The fixed contact of a 6 A miniature breaker needs a face that survives switching. It sits on a flat copper strip 6 mm wide and 1 mm thick, which also leads the arc away. The moving contact is the silvered, rounded edge of a copper arm 2 mm thick, with a nose radius of 2.5 mm. It lands square across the strip's middle with about 3 N, and may sit up to 0.5 mm to one side. The strip can be set back to suit whatever thickness you choose, up to 1.5 mm. The face must not weld to the arm when the breaker opens on a short circuit. Its back must join to copper with low resistance. One per pole, six poles per panel: 3,000 a year.

A plain copper face would oxidise, and fine silver welds more readily under an arc. Silver with nickel conducts well and can be brazed straight to copper without a special back. But it resists welding only at ordinary switching currents: on a short circuit it can weld to the silvered arm. Silver with 4% graphite, chosen here, resists welding on a short circuit too. The braze does not wet graphite, so the disc has a back of fine silver 0.1 mm thick. Silver-graphite burns away faster under the arc than silver-nickel; 0.7 mm of it stands over the back, for a breaker that switches seldom.

The tip is a disc 4 mm across and 0.8 mm thick. The arm is 2 mm thick, so the disc leaves 1 mm on each side and the arm still lands fully on it when 0.5 mm off. On the 6 mm strip another 1 mm of copper stays free all round the sides, where the arc can move off the tip.

Pressing and sintering suit so small a disc: the silver-graphite and the silver of the back are pressed from powder as one piece, and hardly any silver is wasted. A chamfer of 0.16 mm round the face takes off the sharp edge. The back stays flat for the braze.

The model, in FreeCAD:

```python
"""Breaker tip."""

import FreeCAD as App
import Part
from FreeCAD import Vector

BREAKER_TIP_D = 4
BREAKER_TIP_T = 0.8


def contact_tip(d, t):
    tip = Part.makeCylinder(d / 2, t)
    top_edges = [e for e in tip.Edges if e.CenterOfMass.z > 0.9 * t]
    return tip.makeChamfer(t / 5, top_edges)


def make_breaker_tip():
    """Silver with 4% graphite; the lowest 0.1 is fine silver, which the braze wets."""
    return contact_tip(BREAKER_TIP_D, BREAKER_TIP_T)


result = make_breaker_tip()
Part.show(result)
```
